- Bearing for the pin joints between a rock breaker's arm, its tilt linkage and its hammer. Two work in each joint, one from each end of a boss.
- Datum: the joint's middle plane.
- Boss: 206 mm wide, bored 70 mm, at least 100 mm outside.
- The steel lugs beside it have their inner faces 111 mm from the datum and rub when the joint is pushed sideways.
- Pin: 59.8 mm, hardened and ground. Grease leaves it through one hole under each bush, 75 mm from the datum.
- A dust seal, 60 × 68 × 4 mm, must sit at the outer end.
- Load: up to 170 kN per joint, shared by two, with slow swinging and hammer shock.
- Stone dust and rain.
- 360 a year.

Slow swinging under shock suits a plain bearing. Phosphor bronze runs well on a hardened pin and is cheaper to replace than the pin. Each bush is turned from cast tube, seat and bore in one chucking, so they are concentric.

The bush is 70 mm long, with a 60 mm bore. After the seal's recess and the grease groove, 60 mm of it bears: 85 kN / (60 × 60) mm² is about 24 MPa.

The outside is 70.08 mm, a press fit in the boss. Pressing closes the bore by about 0.07 mm, which the pin's 0.2 mm of play allows for.

A 7 mm flange, 92 mm across, takes the side thrust and leaves 1 mm to the lug. The seal sits in a 68 mm recess in its face. A groove 6 mm wide lies 35 mm inside that face, exactly over the pin's grease hole, and carries grease all round. A 0.8 mm chamfer leads the bush in.

The model, in CadQuery:

```python
"""Pivot bush. z = 0 is the flange's outer face; the joint's middle plane is at z = -110."""

import cadquery as cq

PIN = 60
BUSH = 70
BUSH_PRESS = 0.08
BUSH_LENGTH = 70
GREASE_GROOVE = 6
BUSH_FLANGE = 7
SEAL_WIDTH = 4
bore = PIN
seat = BUSH
flange = 92
length = BUSH_LENGTH
grooved = True

part = (
    cq.Workplane("XY", origin=(0, 0, -length))
    .circle((seat + BUSH_PRESS) / 2)
    .extrude(length - BUSH_FLANGE)
    .faces(">Z")
    .workplane()
    .circle(flange / 2)
    .extrude(BUSH_FLANGE)
    .faces(">Z")
    .workplane()
    .cboreHole(bore, bore + 2 * SEAL_WIDTH, SEAL_WIDTH)
)
if grooved:
    groove = (
        cq.Workplane("XY", origin=(0, 0, -(length + GREASE_GROOVE) / 2))
        .circle((bore + 2) / 2)
        .extrude(GREASE_GROOVE)
    )
    part = part.cut(groove)

result = part.faces("<Z").edges().chamfer(0.8)
```
